A sector of a 34-tooth wheel (module 2, pressure angle 20°, helix 4.2° right hand, face 15 mm, hardened steel, no throat) is to be driven by this part, whose axis lies 47.5 mm from the sector's and square to it. It sits on a 14.95 mm shaft that turns it by hand, with 40.2 mm of room between two thrust bearings whose washers are 28 mm across. A hard pull on the handwheel brings 18.6 Nm through the shaft and 7.6 kN along the axis; the drive must not run backwards, a clockwise turn of the wheel must shut the valve, and 3,000 are needed a year, running in grease.

Without a throat the teeth touch at a point, and the stress reaches well below the surface. A thin hard skin could give way beneath, so the worm is C45 hardened through and tempered, turned and threaded from bar.

The sector's pitch radius is 34 mm, which leaves a 27 mm pitch diameter. One start then gives a lead angle of atan(2/27) = 4.2°, below the friction angle of about 6° at a friction of 0.1, so the drive holds itself. The thread is right-handed to match the sector's teeth, which gives clockwise closing.

It is 40 mm long, with 0.2 mm of play between the bearings. The thread covers only the middle 23 mm; plain 22 mm collars at both ends let the tool run out and bear on the washers. One collar has a 4 mm cross hole for a spring pin, 6 mm from the end and clear of the thread. The 15 mm bore is ground after hardening.

CAD program (CadQuery, mm):

```python
"""Worm. One start, right hand: the wheel shuts the valve clockwise."""

import math
import cadquery as cq

MODULE = 2
TEETH = 34
PRESSURE_ANGLE = 20
TRAVEL = 90
WORM_PITCH_D, WORM_L, THREAD_L, WORM_COLLAR, WORM_Z = 27, 40, 23, 22, 33
LEAD, DEDENDUM, PITCH_R = math.pi * MODULE, 1.2 * MODULE, MODULE * TEETH / 2
WORM_D = WORM_PITCH_D + 2 * MODULE
WORM_ROOT = WORM_PITCH_D - 2 * DEDENDUM
SHAFT_BUSH = (15, 21, 10)  # bore, outside and length of the bushes that the shaft runs in; the worm has the same bore
GEAR_FROM = 23.5
GEAR_W = 15
TWIST = math.degrees(GEAR_W * MODULE / WORM_PITCH_D / PITCH_R)
MESH = (TRAVEL / 2 - TWIST * (WORM_Z - GEAR_FROM) / GEAR_W) % (360 / TEETH)
GROOVE_START = PITCH_R * math.radians(MESH) - 1.25 * LEAD  # brings the worm into mesh
SHAFT_D = SHAFT_BUSH[0]
WORM_PIN_D = 4
WORM_PIN_X = WORM_L / 2 - 1.5 * WORM_PIN_D  # in the collar, 1.5 d from the worm's end


def turned(*profile):
    """A solid of revolution about z, from (radius, z) corners."""
    return cq.Workplane("XZ").polyline(profile).close().revolve(360, (0, 0, 0), (0, 1, 0))


def worm_outline():
    """(radius, z) of the blank: a collar at each end of the thread."""
    half = [(WORM_D / 2, THREAD_L / 2 - 3), (WORM_COLLAR / 2, THREAD_L / 2), (WORM_COLLAR / 2, WORM_L / 2)]
    return [(r, -z) for r, z in half[::-1]] + half


def width(d):
    return LEAD / 2 + (d - WORM_PITCH_D) * math.tan(math.radians(PRESSURE_ANGLE))


groove = (
    cq.Workplane("XZ")
    .polyline([(d / 2, side * width(d) / 2) for d, side in ((WORM_ROOT, -1), (WORM_D + 1, -1), (WORM_D + 1, 1), (WORM_ROOT, 1))])
    .close()
    .sweep(cq.Wire.makeHelix(LEAD, LEAD, WORM_PITCH_D / 2), isFrenet=True)
)

worm = turned((SHAFT_D / 2, -WORM_L / 2), *worm_outline(), (SHAFT_D / 2, WORM_L / 2))
for turn in range(-2, 4):
    worm = worm.cut(groove.translate((0, 0, GROOVE_START + turn * LEAD)))

pin_hole = (
    cq.Workplane("YZ")
    .center(0, WORM_PIN_X)
    .circle(WORM_PIN_D / 2)
    .extrude(WORM_D / 2, both=True)
)
worm = worm.cut(pin_hole)

result = worm
```
